Fingertips in our rehabilitation glove need something to hold them against the driven cloth on the finger's back. Design that piece.

Datum is the middle of the clip where your piece may begin. From there the back cloth, 25 mm wide and 2 mm thick, runs 42 mm over two spans that rest curled by 18° each, then 22 mm more to a rounded end. Padding inside comes to 4.2 mm below the middle of that cloth. As the hand closes, the finger slides up to 20 mm deeper, and it must not come out when straight. When the glove opens, it lifts the fingertip with up to 5 N. Fingers differ in thickness, and it's one size for all. Ten in a set, 500,000 a year, worn on bare skin.

One size must hold thin and thick fingers, so the pocket is a stretch fabric, 1.5 mm thick, sewn to the back cloth along both sides and round the tip. At rest its mouth is 20.5 mm wide inside and leaves about 11 mm below the padding, so it stretches round the finger and grips it lightly.

It reaches 62 mm along the back cloth. A straight finger that stands 20 mm back is still held over 42 mm.

The underside is a straight half tube while the back cloth curls down to meet it. The flat blank takes up that difference: about 61 mm long and 51 mm at its widest, a little narrower at the mouth and rounded to the tip. A steel-rule die cuts it in one piece, so no seam lies under the fingertip.

Of that, 3 mm along both sides and round the tip is for the seam. A blank that ended where it meets the back cloth, at 58 by 45 mm, would leave the seam nothing to hold: a seam 3 mm wide would take 6 mm out of the pocket's girth. The program draws these 3 mm straight on, past the underside of the back cloth; sewing turns them flat under that cloth's edge.

CAD program (FreeCAD, mm):

```python
"""Pocket, drawn on its side: Y runs from its mouth to the tip, 10 degrees down from the cloth at the brief's datum, and X points away from that cloth. The datum lies at (-4.7, -2.9, -11)."""

import math
import FreeCAD as App
import Part
from FreeCAD import Vector

FAR = 400  # beyond any blank
CLIP_W = 8
PITCH = 21  # from clip to clip along a finger
CURL = 18  # degrees that one span of the back cloth rests curled by
CLOTH = 2
POCKET_T = 1.5
TIP_L = 22
POCKET_R, POCKET_DEEP, POCKET_CELLS = 11, 16, 2
SEAM_ALLOWANCE = 3  # how far the blank runs past its seam, along both sides and round the tip


def shift(x, z=0):
    return App.Placement(Vector(x, 0, z), App.Rotation())


def along(profile, s):
    """The place s mm along a profile of (length, angle) steps, which starts along X and curls toward -Z."""
    place = App.Placement()
    for length, angle in profile:
        part = min(s, length)
        if angle and part > 0:
            radius = length / math.radians(angle)
            turn = App.Rotation(Vector(0, 1, 0), angle * part / length)
            place = place * App.Placement(Vector(0, 0, -radius), turn) * shift(0, radius)
        else:
            place = place * shift(part)
        s -= part
    return place * shift(s)


def span(angle):
    """The cloth from the middle of one clip to the middle of the next."""
    return [(CLIP_W / 2, 0), (PITCH - CLIP_W, angle), (CLIP_W / 2, 0)]


def draped(blank, thick, length, angle):
    """A cut blank laid into shape: bent by angle from X = 0 to X = length, and flat on either side."""
    profile = [(length, angle)]

    def rib(x):
        cut = blank.common(Part.makeLine(Vector(x, -FAR, 0), Vector(x, FAR, 0)))
        ys = [v.Y for v in cut.Vertexes]
        low, high = min(ys), max(ys)
        wire = Part.makePolygon([
            Vector(0, low, -thick / 2),
            Vector(0, high, -thick / 2),
            Vector(0, high, thick / 2),
            Vector(0, low, thick / 2),
            Vector(0, low, -thick / 2),
        ])
        return wire.transformed(along(profile, x).toMatrix())

    slab = blank.translated(Vector(0, 0, -thick / 2)).extrude(Vector(0, 0, thick))
    near = slab.common(Part.makeBox(FAR, 2 * FAR, 2 * thick, Vector(-FAR, -FAR, -thick)))
    far = slab.common(Part.makeBox(FAR, 2 * FAR, 2 * thick, Vector(length, -FAR, -thick)))
    far = far.transformed((along(profile, length) * shift(-length)).toMatrix())

    count = 6 + round(angle / 15)
    bend = Part.makeLoft([rib(length * k / count) for k in range(count + 1)], True, False, False, 8)
    return bend.multiFuse([near, far], 1e-4)


def pocket_frame():
    """The pocket is a straight half tube from its mouth to the fingertip; this is its crown line, from the clip at its mouth."""
    mouth = Vector(0, 0, -POCKET_DEEP)
    tip = (along(span(CURL) * POCKET_CELLS, POCKET_CELLS * PITCH) * shift(TIP_L - 2, -CLOTH / 2 - POCKET_T / 2)).Base
    x_dir, y_dir = tip - mouth, Vector(0, 1, 0)
    return App.Placement(mouth, App.Rotation(x_dir, y_dir, x_dir.cross(y_dir), "ZXY"))


def pocket_pattern():
    half, run, crown = math.pi * POCKET_R / 2, POCKET_CELLS * PITCH + TIP_L - 2, pocket_frame().inverse()
    back = span(CURL) * POCKET_CELLS
    edge = []
    for share in (0, 0.12, 0.24, 0.36, 0.48, 0.6, 0.7, 0.8, 0.88, 0.94, 0.98):
        place = (crown * along(back, share * run) * shift(0, -CLOTH / 2)).Base
        under = place.z - POCKET_T / 2 * max(1 - place.z / POCKET_R, 0)
        s = POCKET_R * math.acos(1 - under / POCKET_R) if under < POCKET_R else half + under - POCKET_R
        edge.append((s, place.x))
    tip = (crown * along(back, run) * shift(0, -CLOTH / 2 - POCKET_T / 2)).Base.x

    points = [Vector(half - s, t, 0) for s, t in edge]
    points.append(Vector(half, tip, 0))
    points += [Vector(half + s, t, 0) for s, t in reversed(edge)]
    curve = Part.BSplineCurve()
    curve.interpolate(points)
    seam = curve.toShape()

    # The allowance is drawn straight on; sewing turns it flat under the back cloth's edge
    beyond = [points[0] - Vector(SEAM_ALLOWANCE, 0, 0)]
    for k in range(1, 40):
        u = seam.getParameterByLength(seam.Length * k / 40)
        beyond.append(seam.valueAt(u) + seam.tangentAt(u).cross(Vector(0, 0, -SEAM_ALLOWANCE)))
    beyond.append(points[-1] + Vector(SEAM_ALLOWANCE, 0, 0))
    rim = Part.BSplineCurve()
    rim.interpolate(beyond)
    blank = Part.Face(Part.Wire([rim.toShape(), Part.makeLine(beyond[-1], beyond[0])]))
    return blank, POCKET_T, 2 * half, 180


pattern = pocket_pattern()

result = draped(*pattern)
Part.show(result)
```
